- A fan filter unit is lifted by handles on its thin roof. This part, under the roof, carries one handle's pull across to the housing's side walls.
- Datum: roof underside, midway between the handle's two legs; y runs across the housing.
- Handle: legs on top of the roof at y = ±60 mm, each with an M4 thread that opens downward. The screws come from inside.
- Roof: 1 mm steel. The walls' inner faces are at y = ±286.5 mm, with a 1 mm inside radius where they meet the roof.
- Load: the whole unit on one handle, 280 N upward, at worst all at one leg. Nothing may yield.
- Room: 45 mm to each side of the handle's line.
- Two people lift the unit, so weight counts.
- Quantity: 4,000 a year.

This is a beam that presses up on the roof close to both walls while the handle pulls near its middle. I fold it from 1.5 mm aluminium 5052-H32, as a channel 36 mm wide and 22 mm deep, open downward. The flat back lies against the roof.

It is 568 mm long. The ends stop 2.5 mm from the walls, so they clear the roof's inside radius yet still bear right beside the walls.

The worst pull is over one screw, 224 mm from one end and 344 mm from the other: 280 x 224 x 344/568 = 38,000 N·mm. At the screw hole the section modulus is about 355 mm³, which gives 107 MPa against about 190 MPa yield.

The flanges do that work. A flat strip of the same width and thickness has 31.5 x 1.5²/6 = 12 mm³ at the hole and would see over 3,000 MPa.

Two 4.5 mm holes, 120 mm apart, pass the M4 screws.

The part in build123d (millimetres):

```python
"""Handle brace. Carries a handle's pull across the thin top to the side walls"""

from build123d import *

T = 1
PLATE_T = 1.5
RELIEF = 2.5
M4_HOLE = 4.5
WIDTH = 575
INSIDE = WIDTH / 2 - T
HANDLE_SPAN = 120
BRACE_W, BRACE_H = 36, 22


def folded(plane, corners, t=T, radius=None):
    """Section of a sheet with square bends, through its outside corners, anticlockwise."""
    outer, radius = [Vector(c) for c in corners], radius or 2 * t
    inward = [Vector(0, 0, t).cross((b - a).normalized()) for a, b in zip(outer, outer[1:])]
    inner = [c + before + after for c, before, after in zip(outer, [Vector(), *inward], [*inward, Vector()])]
    with BuildSketch(plane) as section:
        Polygon(*outer, *inner[::-1], align=None)
        for bends, r in ((inner[1:-1], radius - t), (outer[1:-1], radius)):
            fillet([section.vertices().sort_by_distance(c)[0] for c in bends], r)
    return section.sketch


def channel(plane, half, back, edge, t=T):
    """Section of a U that is symmetric about the plane's y axis."""
    x = half if back > edge else -half
    return folded(plane, [(x, edge), (x, back), (-x, back), (-x, edge)], t)


with BuildPart() as p:
    extrude(channel(Plane.XZ, BRACE_W / 2, 0, -BRACE_H, PLATE_T), INSIDE - RELIEF, both=True)
    with GridLocations(0, HANDLE_SPAN, 1, 2):
        Hole(M4_HOLE / 2)

result = p.part
```
